A robot's printed nylon fist is held on its wrist by four M3 cap screws, and the nylon would creep under the heads. Design the piece that goes between.
- The screws stand on a 12 mm circle, equally spaced. Their heads are 5.5 mm across, and each is tightened to about 1 kN.
- The nylon seat is flat, at the bottom of a round pocket 18.6 mm across. It should carry no more than 25 MPa.
- The screws are 12 mm long. They pass 4 mm of nylon and need 6 mm of thread in the wrist.
- Knocks on the fist reach the joint from all sides.
- 300 a year, in dry rooms.

Four heads alone press on 4 × 14.7 = 59 mm² of nylon, or 68 MPa. Four loose washers, 7 mm across, would still leave 34 MPa. One common disc spreads the load further.

The heads reach out to 12 + 5.5 = 17.5 mm, so the disc is 18 mm across and still drops into the pocket. Less its four 3.4 mm holes it bears on 218 mm², which brings the pressure down to 18 MPa.

The screw length leaves 12 − 4 − 6 = 2 mm for the thickness. That is stiff enough, as no point of the disc lies more than 4 mm from a head.

I saw it from 18 mm round 6061 bar, drill the holes and tumble off the burrs. The bar already gives the outside, so nothing needs turning.

CAD program (build123d, mm):

```python
"""Wrist washer."""

import math
from build123d import *

Z = Vector(0, 0, 1)
CUT = Mode.SUBTRACT
UPRIGHT = (Align.CENTER, Align.CENTER, Align.MIN)
CLEAR = {2: 2.4, 2.5: 2.9, 3: 3.4, 4: 4.5, 5: 5.5}  # ISO 273 medium
SUNK_HEAD = {2: 4.48, 2.5: 5.6, 3: 6.72}
OUTPUT_PCD = 12
WRIST_WASHER = (18, 2)  # spreads the four screws' load on the nylon


def polar(r, angle, z=0.0):
    return Vector(r * math.cos(math.radians(angle)), r * math.sin(math.radians(angle)), z)


def ring_of(pcd, z=0.0, start=45, count=4):
    return [polar(pcd / 2, start + k * 360 / count, z) for k in range(count)]


def turned(profile, mode=Mode.ADD, at=Plane.XY):
    """Revolves a profile of (diameter, z) about the plane's z axis."""
    with BuildSketch(Plane(at.origin, x_dir=at.x_dir, z_dir=-at.y_dir)) as section:
        with BuildLine():
            Polyline([(d / 2, z) for d, z in profile], close=True)
        make_face()
    revolve(section.sketch, Axis(at.origin, at.z_dir), mode=mode)


def clearance(at, along, m, depth, sunk=None):
    """A clearance hole; sunk: how far under the face a countersunk head lies."""
    return {"at": Vector(at), "along": Vector(along), "d": CLEAR[m], "depth": depth, **({} if sunk is None else {"countersink": SUNK_HEAD[m] + 2 * sunk})}


def drilled(holes):
    for hole in holes:
        d, depth, top = hole.get("ream", hole["d"]), hole["depth"], hole.get("countersink")
        mouth = [(hole["tap"], 0), (hole["tap"], hole["tap_depth"]), (d, hole["tap_depth"])] if "tap" in hole else [(top, 0), (d, (top - d) / 2)] if top else [(d, 0)]
        turned([(0, 0), *mouth, (d, depth), (0, depth + 0.3 * d)], CUT, Plane(hole["at"], z_dir=hole["along"]))


WRIST_WASHER_HOLES = [clearance(at, Z, 3, WRIST_WASHER[1] + 0.5) for at in ring_of(OUTPUT_PCD)]

with BuildPart() as washer:
    Cylinder(WRIST_WASHER[0] / 2, WRIST_WASHER[1], align=UPRIGHT)
    drilled(WRIST_WASHER_HOLES)

result = washer.part
```
